One end of a sweeping roller runs in two sealed 6204 bearings (20 × 47 × 14), carried by a swinging arm. The other end is alike, so 200 housings a year.

The datum is the arm's outer face. The arm is 10 thick, with a 58.2 hole and four M6 threads round it on a 72 circle at 45°. The roller's shaft has its shoulder 18 inside the datum; a belt pulley's boss begins 18 outside it. Both clamp the inner rings, with an 8 mm spacer between them. On the outside, a guard leaves a round part 111 across. The pulley's boss is 28 across and 8 long; beyond it turns the toothed rim, 94 across.

The belt pulls with about 500 N, 36 outside the datum. The roller turns at 600 rpm in dust and spray. Bearings must stay tight in their seats up to 50 °C. The arm swings all day, so low weight is welcome.

The shaft and pulley leave 36 between them: two bearings of 14 and a rib of 8 that matches the spacer. With the bearing centres 22 apart, the outer one takes 500 × 47 / 22 = 1.07 kN, little for a 6204.

I turn it from 6061-T6 aluminium to keep the arm light. A 58 pilot centres it in the arm, and a flange 88 across and 18 thick sits on the outer face. Four 6.6 holes take M6 screws into the arm's threads. Pilot, mounting face and inner seat are cut in one chucking; the outer seat is bored with the part held by its pilot.

Aluminium outgrows a 47 mm steel ring by about 0.016 between 20 and 50 °C. A ring at the small end of its tolerance measures 46.989: a seat of 46.98 would grip it by 0.009 at 20 °C and leave it 0.007 loose at 50 °C. The seats are therefore 46.97 at most, with a tolerance of 0.016 below that. The small ring then has at least 0.019 of grip at 20 °C and 0.003 at 50 °C. That is little, so the grip of a small ring at 50 °C is still to be tested. I ask for the bearings to be bought with C3 play, to allow for the tighter squeeze. The rib's bore is 40, which supports only the outer rings.

The model, in FreeCAD:

```python
"""Bearing housing. z = 0 is the pilot's inner end, and z points outward; the arm's outer face is at z = 18."""

import math
import FreeCAD as App
import Part
from FreeCAD import Vector

CLEAR = {3: 3.4, 4: 4.5, 5: 5.5, 6: 6.6, 8: 9, 10: 11}
B6204 = (20, 47, 14, 28.6)
HOUSING_PCD = 72
HOUSING_PILOT = 58
HOUSING_L = 36
TIGHT = 0.01  # on the radius of a bearing's N7 housing
SEAT_6204 = B6204[1] / 2 - 1.5 * TIGHT  # bore 46.97 +0/-0.016, so that the aluminium still grips the smallest ring at 50 C; the bearings need C3 play for it
HOUSING = ((24, 0), (28.5, 0), (HOUSING_PILOT / 2, 0.5), (HOUSING_PILOT / 2, 18), (43.5, 18), (44, 18.5), (44, 35.5), (43.5, HOUSING_L), (24, HOUSING_L), (SEAT_6204, 35.5), (SEAT_6204, 22), (20, 22), (20, 14), (SEAT_6204, 14), (SEAT_6204, 0.5))


def turned(profile):
    points = [Vector(r, 0, z) for r, z in profile]
    face = Part.Face(Part.makePolygon(points + points[:1]))
    return face.revolve(Vector(0, 0, 0), Vector(0, 0, 1), 360)


housing = turned(HOUSING)
holes = []
for k in range(4):
    angle = math.radians(45 + 90 * k)
    base = Vector(HOUSING_PCD / 2 * math.cos(angle), HOUSING_PCD / 2 * math.sin(angle), -1)
    holes.append(Part.makeCylinder(CLEAR[6] / 2, HOUSING_L + 2, base))
housing = housing.cut(holes)

result = housing
Part.show(result)
```
